- Carries one safety laser scanner inside the rear skirt of a driverless truck. There is one at each side, mirrored.
- Datum: the scanner's vertical axis. The scanner is 80 x 80 mm, weighs 0.8 kg, and stands with its base 85 mm above the floor.
- Its base has four M5 threads, 8 deep, at ±30 x ±30 mm, reached from below.
- The skirt is 6.35 mm steel plate, bowed. Its inner face lies 57 mm behind the axis, 64.5 mm at 42 mm toward the truck's middle, and 48 mm at 42 mm outboard.
- The scanner looks through a slot only 12 mm above and below its beam, so it must stay level when the truck jolts.
- 200 a year.

A short cantilever off the skirt is enough for 0.8 kg, so the shelf is one flat piece with no bend or gusset. Its rear edge is cut to the skirt's bow and welded there along its whole length.

It is S235 plate, 6.35 mm like the skirt, so both sides of the seam take the same heat. An M5 x 12 screw then still has 5.6 mm of thread in the scanner.

The plate runs 42 mm past the axis on the three free sides, 2 mm more than the scanner. The two free corners are rounded to 8 mm. Four 5.5 mm holes give the screws a little room to square the scanner up.

Nothing on the plate has a top or bottom, so the same cut piece, turned over, fits the other side. Laser cutting needs no tool for this, and tumbling takes off the sharp edges.

CAD program (CadQuery, mm):

```python
"""Scanner shelf, the left one, drawn from the truck's origin: +x forward, +y left, y = 0 in the truck's middle.

The scanner's axis stands at x = -662, y = 190; the plate's underside is z = 0, and the scanner stands on z = 6.35.
"""

import math
import cadquery as cq

PLATE_6 = 6.35
CLEAR = {3: 3.4, 4: 4.5, 5: 5.5, 6: 6.6, 8: 9, 10: 11, 12: 13.5, 16: 17.5}  # clearance holes by thread
SIDES = (-1, 1)  # right (near) and left (far)
HALF_WIDTH = 400
SKIRT_CORNER_X, SKIRT_TIP_X, SKIRT_BOW_R = -678, -770, 1000
SCANNER = (80, 80, 95)
SCANNER_AT = (-662, 190)
SCANNER_HOLES = [(a * 30, b * 30) for a in SIDES for b in SIDES]

# The skirt's inside: a bow about (bow_x, 0), running out into a straight flank
lean = math.atan2(SKIRT_CORNER_X - SKIRT_TIP_X, HALF_WIDTH)
bow_x = SKIRT_TIP_X + SKIRT_BOW_R / math.cos(lean)
bow_r = SKIRT_BOW_R - PLATE_6
bow_end_y = bow_r * math.sin(lean)


def on_bow(y):
    return (bow_x - math.sqrt(bow_r**2 - y**2), y)


(x, y), half = SCANNER_AT, SCANNER[0] / 2 + 2
flank_x = on_bow(bow_end_y)[0] + (y + half - bow_end_y) * math.tan(lean)

result = (
    cq.Workplane("XY")
    .moveTo(*on_bow(y - half))
    .lineTo(x + half, y - half)
    .lineTo(x + half, y + half)
    .lineTo(flank_x, y + half)
    .lineTo(*on_bow(bow_end_y))
    .threePointArc(on_bow(y), on_bow(y - half))
    .close()
    .extrude(PLATE_6)
    .edges("|Z and >X")
    .fillet(8)
    .faces(">Z")
    .workplane(origin=(x, y, 0))
    .pushPoints(SCANNER_HOLES)
    .hole(CLEAR[5])
)
```
